Under a robot vacuum's roller hangs a floating ABS frame. Air should enter from the front, with the dirt, and not from behind or beside. Design the soft edge that closes those three sides and lets the frame slide on the floor.
- Path: a groove in the frame's underside, 2.2 mm wide and 0.6 mm deep. It runs across, centred 20.5 mm behind the roller's axis, and forward along both sides, 85.9 mm from the middle, to 16 mm ahead of the axis.
- The frame's underside is 7.7 mm above a level floor when pushed fully up, and can sink 3.5 mm from there.
- Only the frame's own weight and a soft rubber flap above it press it down.
- It slides over hard floors and rugs, and must not scratch, peel off or fold under.
- 50,000 a year.

The height decides whether this edge works. Below 4.2 mm it would never touch a level floor, and above 7.7 mm it would be squeezed between robot and floor even with the frame fully up. At 5.5 mm the frame sinks 2.2 mm on a level floor. It can then drop another 1.3 mm into a dip, or rise 2.2 mm on a rug.

The lip is TPE, soft enough for floors, moulded straight onto the ABS frame. It bonds over the whole groove, with no strip to glue round corners by hand. The groove's 0.6 mm of depth also takes the sideways drag.

It is 2.2 mm wide at the root, and its sides lean 7 degrees, which leaves about 0.85 mm at the tip. The thick root keeps it from folding under, the thin tip gives way over grit, and the taper frees it from the mould.

It follows a U, 174 mm wide outside with rounded corners. The front stays open for dirt.

The model, in OpenSCAD:

```openscad
/*
Guard lip. Soft skirt behind the roller and beside it, on which the guard (the floating frame) slides over the floor.

x runs to the rear, with the roller's axis at x = -22; y = 0 is the middle; z runs toward the floor, with the frame's underside at z = 3.2.
*/

$fn = 96;
eps = 0.01;

TROUGH_Y = 86;
GUARD_Z = [1.4, 3.2];  // the frame's top and underside, when pushed fully up
SKIRT = [2.2, 5.5, 0.6];  // soft lip: root, height, depth of its groove
SKIRT_X = [-38, -0.4];
SKIRT_DRAFT = 7;

front = SKIRT_X[0];
rear = SKIRT_X[1];
root = SKIRT[0];
height = SKIRT[1];
depth = SKIRT[2];
side = TROUGH_Y + 1;
face = GUARD_Z[1];
inner_radius = 2;
outer_radius = root + inner_radius;

// how far a drafted wall has moved in at height h above the face
function inset(h) = h * tan(SKIRT_DRAFT);

// hull of the children, placed at the corners' centres; the front ones lie at x0
module between_corners(x0) {
    hull()
        for (x = [x0, rear - outer_radius], y = [-1, 1])
            translate([x, y * (side - outer_radius), 0])
                children();
}

module outside() {
    between_corners(-60) {
        union() {
            translate([0, 0, face - depth])
                cylinder(h = depth, r = outer_radius);
            translate([0, 0, face])
                cylinder(h = height, r1 = outer_radius, r2 = outer_radius - inset(height));
        }
    }
}

module inside() {
    between_corners(-70)
        translate([0, 0, face - depth - eps])
            cylinder(h = depth + 2 * eps, r = inner_radius);
    between_corners(-70)
        translate([0, 0, face - eps])
            cylinder(h = height + 2 * eps,
                     r1 = inner_radius - inset(eps),
                     r2 = inner_radius + inset(height + eps));
}

// trims both legs to their drafted front ends
module front_cut() {
    rotate([90, 0, 0])
        linear_extrude(height = 2 * side + 2, center = true)
            polygon([
                [-70, face - depth - eps],
                [front, face - depth - eps],
                [front, face],
                [front + inset(height + eps), face + height + eps],
                [-70, face + height + eps]
            ]);
}

module lip() {
    difference() {
        outside();
        inside();
        front_cut();
    }
}

lip();
```
